This is the operator's panel at the nose of a low driverless tug, flush with its deck and lifted off for service.

Origin: centreline, inner face of the nose's rim; y runs back. The rim is straight to x = ±153, then slants at 40° to the side walls' inner faces at x = ±207, 45 mm back. The next deck sheet starts at y = 230. The panel rests on rails from x = 182 outward and from y = 54 back, 3 mm below the deck, with M4 threads at x = ±194.5, y = 64 and 209. Between the rails it also rests on a bulkhead's top edge, from y = 194 to 199.

It carries six 22 mm push buttons with anti-turn keys (IEC 60947-5-1), their contact blocks 30 × 40 mm and 52 deep; a display with an 83 × 73 mm cut-out, a 90 × 82 frame and a 95 × 76 clamp under the sheet; and a battery gauge with a 52 mm barrel. Sensors and stop buttons behind the rim fill the first 44 mm below the panel. People press and lean on it. 200 a year.

The depth of 3 mm down to the rails fixes the sheet: S235, 3 mm, laser-cut in one pass with every opening. It is just thick enough for M4 countersinks, which go 2.1 mm deep, so no screw head stands above the deck.

The outline follows the rim with 1 mm of play, so that the panel lifts out without binding. At the back it leaves a 3 mm seam.

The buttons stand in one row at 60 mm pitch, 76 mm from the rim, nearest to the person at the nose. Their blocks reach forward to 56 mm and clear the sensors by 12. The outer ones end at x = 165, inside the rails. Each 22.3 mm hole has a 3.2 mm notch for the button's key.

Display and gauge lie behind the row, left and right, with their centres at y = 155 and 146. The display's clamp ends at y = 193, 1 mm short of the bulkhead. The gauge's hole is 52.5 mm.

CAD program (OpenSCAD, mm):

```openscad
// Control plate. The origin is the tug's middle, at the deck's top: the rim's inner face, y = 0 in the brief, lies at y = -809 here.

$fn = 96;

WIDTH = 420;
SHEET = 3;
HALF = WIDTH / 2;
INSIDE = HALF - SHEET;
FACE = 812;
CORNER = 765;
CORNER_ANGLE = 40;
FACE_HALF = HALF - (FACE - CORNER) / tan(CORNER_ANGLE);
RAIL_W = 25;
RAIL_X = INSIDE - RAIL_W / 2;
SEAM = 580;
END_SCREWS = [600, 745];
PLAY = 1;
PANEL_HOLE = 22.3;  // IEC 60947-5-1
PANEL_NOTCH = [3.2, 24.1];
NOTCH = [PANEL_NOTCH[0], PANEL_NOTCH[1] - PANEL_HOLE / 2];  // keeps the buttons from turning
BUTTON_Y = -733;
BUTTON_PITCH = 60;
BUTTON_COUNT = 6;
BUTTON_AT = [for (k = [0 : BUTTON_COUNT - 1]) [(k - (BUTTON_COUNT - 1) / 2) * BUTTON_PITCH, BUTTON_Y]];
DISPLAY_AT = [-95, -654];
DISPLAY_CUT = [83, 73];
DISPLAY_R = 2;
GAUGE_AT = [103, -663];
GAUGE_HOLE = 52.5;
SINK = [4.8, 9];  // M4 hole and countersink for ISO 10642
END_HOLES = [for (s = [1, -1], y = END_SCREWS) [s * RAIL_X, -y]];
eps = 0.01;

// A countersunk hole from the origin along -z.
module sunk(depth) {
    hole = SINK[0];
    mouth = SINK[1];
    rotate_extrude()
        polygon([
            [0, eps], [mouth / 2, eps], [mouth / 2, 0],
            [hole / 2, (hole - mouth) / 2], [hole / 2, -depth - eps], [0, -depth - eps]
        ]);
}

// The deck inside a nose, as far back as the seam.
module end_outline() {
    offset(r = SHEET)
        offset(delta = -SHEET - PLAY - SHEET)
            polygon([
                [-HALF, -SEAM + SHEET - PLAY], [-HALF, -CORNER], [-FACE_HALF, -FACE],
                [FACE_HALF, -FACE], [HALF, -CORNER], [HALF, -SEAM + SHEET - PLAY]
            ]);
}

module button_hole() {
    circle(d = PANEL_HOLE);
    translate([-NOTCH[0] / 2, 0])
        square(NOTCH);
}

module plate() {
    difference() {
        translate([0, 0, -SHEET])
            linear_extrude(SHEET)
                difference() {
                    end_outline();
                    for (p = BUTTON_AT)
                        translate(p)
                            button_hole();
                    translate(DISPLAY_AT)
                        offset(r = DISPLAY_R)
                            square([DISPLAY_CUT[0] - 2 * DISPLAY_R, DISPLAY_CUT[1] - 2 * DISPLAY_R], center = true);
                    translate(GAUGE_AT)
                        circle(d = GAUGE_HOLE);
                }
        for (p = END_HOLES)
            translate([p[0], p[1], 0])
                sunk(SHEET);
    }
}

plate();
```
